When our small actuator pulls, its thrust bearing tries to leave its seat. I need the part that holds it in, 5,000 a year.

Dimensions are from the bearing's axis, y across and z up. The bearing's outer ring is 10 mm across outside and 6.3 inside. The moulded case stands 0.8 mm in front of it. The housing round the bearing comes level with the case, and will be recessed to the part's outline, with 0.1 mm play all round, to keep the part in place. The case can back the part at the sides, beyond y ±5.8, along the bottom, below z −5.6, and at the top, beyond y ±4.6 above z +1.6. The middle is open for the drive.

A screw collar, 5 mm across, turns in the centre. Case screws, 1.6 mm, pass at y ±5.8, z −7.6 and +3.1. At the end of its return the slider runs against this part. The slider's body is 4 mm in radius and its wings reach y ±5.25.

The pull is up to 135 N.

The gap is 0.8 mm and must carry 135 N from a ring 10 mm across to a case that is open in the middle. A plastic lip that thin would bend, so this is a flat plate of 301 spring steel, 0.8 mm thick, filling the gap.

The hole is 8.4 mm. It leaves a 0.8 mm land on the bearing's outer ring, stays clear of the inner ring and collar, and is small enough for the slider's wings to land on the plate beside it.

The outline is 12.9 mm wide, so it reaches 0.65 mm on to the case at each side, and it goes down to −6.2 for the support below. Its upper sides slope in and its lower corners are cut off, to pass the four case screws. Corners have a 0.5 mm radius.

There are no bends. Hole and outline are stamped in one stroke, which keeps them in line.

The part in CadQuery (millimetres):

```python
"""Bearing retainer. Holds the bearing's outer ring against a pull, and stops the slider.

Drawn flat, with its origin on the bearing's axis: x is the brief's y, y is the brief's z, and the face on z = 0 lies against the bearing.
The outline's play is for the recess in the housing; the part itself has none.
"""

import cadquery as cq

SHOULDER_D = 8.4
RETAINER_T, RETAINER_R = 0.8, 0.5
RETAINER_HALF = [(4.3, -6.2), (6.45, -4.6), (6.45, -0.2), (3.3, 5.5)]    # from the axis; the corners clear the case screws
RETAINER_CORNERS = RETAINER_HALF + [(-u, v) for u, v in reversed(RETAINER_HALF)]


plate = (
    cq.Workplane("XY")
    .polyline(RETAINER_CORNERS)
    .close()
    .extrude(RETAINER_T)
    .edges("|Z")
    .fillet(RETAINER_R)
    .faces(">Z")
    .workplane(origin=(0, 0, 0))
    .hole(SHOULDER_D)
)

result = plate
```
